Every digit of a prosthetic hand swings on a steel pin at its knuckle. The digit is nylon and needs a bearing there.

- Pin: hardened steel, 3 mm, held in the hand.
- Digit: two nylon leaves, each 2.8 mm thick, 14 mm over their outsides, with reamed 4.3 mm seats. The bearing must stay fixed in them.
- The hand's cheeks stand 14.6 mm apart. The lacquered sides of the digit must not rub on them.
- Between the leaves, a fixed steel bracket with 4.4 mm holes sits on the bearing, and a spring coil of 4.6 mm bore, at its tightest, surrounds it.
- Worst load: the leaves press with 900 N together; some 550 N of that reaches the pin.
- Motion: 90°, slow, all day, with sweat and no regular oiling.
- Five in each hand, 2000 a year.

Nylon straight on the 3 mm pin would see 900 N / (5.6 × 3), which is 54 MPa and too much. A sleeve of 4.34 mm spreads the load to 37 MPa, and its 0.04 mm of interference holds it in the 4.3 mm seats.

I turn it from free-cutting brass, which runs on hardened steel with little care and doesn't rust. One sleeve goes right through both leaves, so the pin bears on the whole 14.3 mm: 550 N / (3 × 14.3) is 13 MPa. The bore is 3.07 mm, for a free fit after pressing.

The length is 0.3 mm more than the digit's width. The brass ends therefore meet the cheeks before the lacquer does, with 0.3 mm of side play in all. The outside also passes the bracket's 4.4 mm holes and stays clear of the coil. Both ends have a 0.3 mm chamfer to start the press fit.

CAD program (CadQuery, mm):

```python
"""Knuckle bush."""

import cadquery as cq

HINGE_KINDS = ("knuckle", "joint")
TONGUE_WIDTH = {"knuckle": 14, "joint": 9.2}
PLAY = 0.3
LEAD_IN = 0.3
BUSH = 4.34
BUSH_BORE = 3.07
BUSH_LENGTH = {kind: TONGUE_WIDTH[kind] + PLAY for kind in HINGE_KINDS}
kind = "knuckle"

bush = (
    cq.Workplane("XY")
    .circle(BUSH / 2)
    .extrude(BUSH_LENGTH[kind])
    .edges("%CIRCLE")
    .chamfer(LEAD_IN)
    .faces(">Z")
    .workplane()
    .hole(BUSH_BORE)
)

result = bush
```
